The top of a pedestal must give an industrial arm a flat, exact seat. It is carried by a 250 x 250 mm hollow steel column with 8 mm walls, centred on the arm's vertical axis. The arm's foot is 343 mm square and is held by four M16 bolts at ±145 mm in both directions, which reach 20 mm below the seat. Two 12 mm dowels at (110, 155) and (-110, -155) stay in the seat, 18 mm deep, when the arm is lifted off. The worst tilting moment is about 14,000 N m, for an instant, if the arm runs into a stop. It stands indoors, under a hood, and 400 are needed a year.

The seat has to be flat after welding, so the order of work matters more than the shape. I flame cut a 370 mm square from S235, which welds well to the column, and leave about 13 mm round the foot. Once it is welded, the top is ground, and the threads and dowel holes are made from that face. Heat can then no longer move them.

The finished thickness is 24.5 mm, so the bolts have 20 mm of thread and do not come out below. The tilt is worst over a corner, where one bolt takes 14,000 / 0.41 = 34 kN. It pulls 35 mm outside the column's corner, which is rounded to 16 mm. The plate bends there along a slanting line 183 mm long, with 6 x 34,000 x 35 / (183 x 24.5²) = 65 MPa, and S235 yields at about 225. The thickness therefore serves thread and stiffness, not strength. The dowel holes go right through, so that a dowel can be driven out from below. There is a 120 mm hole in the middle.

The model, in FreeCAD:

```python
"""Table. Its underside lies on z = 0; the seat is the top, at z = 24.5."""

import FreeCAD as App
import Part
from FreeCAD import Vector


def corners(x, y):
    return (x, y), (-x, y), (-x, -y), (x, -y)


TABLE_W, TABLE_T, TABLE_HOLE = 370, 24.5, 120
FOOT_R = 24
FOOT_BOLTS, FOOT_M = corners(145, 145), 16
FOOT_DOWELS = ((110, 155), (-110, -155))
FOOT_DOWEL = 12


def holes(points, d, depth):
    return [Part.makeCylinder(d / 2, depth, Vector(x, y, 0)) for x, y in points]


def make_table():
    table = Part.makeBox(TABLE_W, TABLE_W, TABLE_T, Vector(-TABLE_W / 2, -TABLE_W / 2, 0))
    upright = [e for e in table.Edges if e.BoundBox.ZLength > TABLE_T / 2]
    table = table.makeFillet(FOOT_R, upright)
    return table.cut(
        holes([(0, 0)], TABLE_HOLE, TABLE_T)
        + holes(FOOT_BOLTS, FOOT_M, TABLE_T)
        + holes(FOOT_DOWELS, FOOT_DOWEL, TABLE_T)
    )


result = make_table()
Part.show(result)
```
